- A trim ring on top of each rotor pod of a toy drone. It hides the bearing boss and should look like polished metal.
- Datum: the rotor axis and the pod's flat roof, which is 14 across.
- On the roof stand a disc, 11.3 diameter and 0.5 high, and in its middle the bearing boss, 6.5 diameter and 1.2 high.
- A drive, 4.4 diameter, spins up through the centre at up to 8,200 rpm.
- The rotor's hub turns above, with its lowest face 3.7 over the roof.
- No load but handling and knocks; it must not come loose from vibration.
- 800,000 a year.

This is a cosmetic part that must stay clear of a spinning drive. ABS suits it because it moulds crisply and takes a metallised coat, which gives the bright look without a metal part's weight.

The ring is 13.6 across, just inside the roof's edge. Its underside is recessed to drop over the 11.3 disc with 0.05 to spare all round, so the disc centres it and leaves a flat rim for glue. A second recess clears the boss by 0.1.

The centre hole is 5.0, which leaves 0.3 round the drive. At 2.9 high the cap stays 0.8 below the hub. The outside steps up from a 1.3 mm rim through a shallow groove, and the edges of those steps catch the light. The whole shape is turned about one axis and leaves a plain two-part mould.

The part in CadQuery (millimetres):

```python
"""Pod cap."""

import cadquery as cq

LEAD = 0.3
POD_HEIGHT = 8.9
CAP_R, CAP_TOP = 6.8, 11.8
BUSH_BOSS_D = 6.5
POD_BOSS_TOP = 10.1

height, seat = CAP_TOP - POD_HEIGHT, POD_BOSS_TOP - POD_HEIGHT
profile = [(5.7, 0), (CAP_R, 0), (CAP_R, 1.3), (5.9, 2.2), (5.3, 2.2), (5.1, 1.8), (4.5, 1.8), (4.3, 2.3), (3.6, height), (2.5, height),
           (2.5, seat + 0.1), (BUSH_BOSS_D / 2 + 0.1, seat + 0.1), (BUSH_BOSS_D / 2 + 0.1, 0.6 + LEAD), (BUSH_BOSS_D / 2 + 0.1 + LEAD, 0.6), (5.7, 0.6)]
cap = cq.Workplane("XZ").polyline(profile).close().revolve(360, (0, 0, 0), (0, 1, 0))

result = cap
```
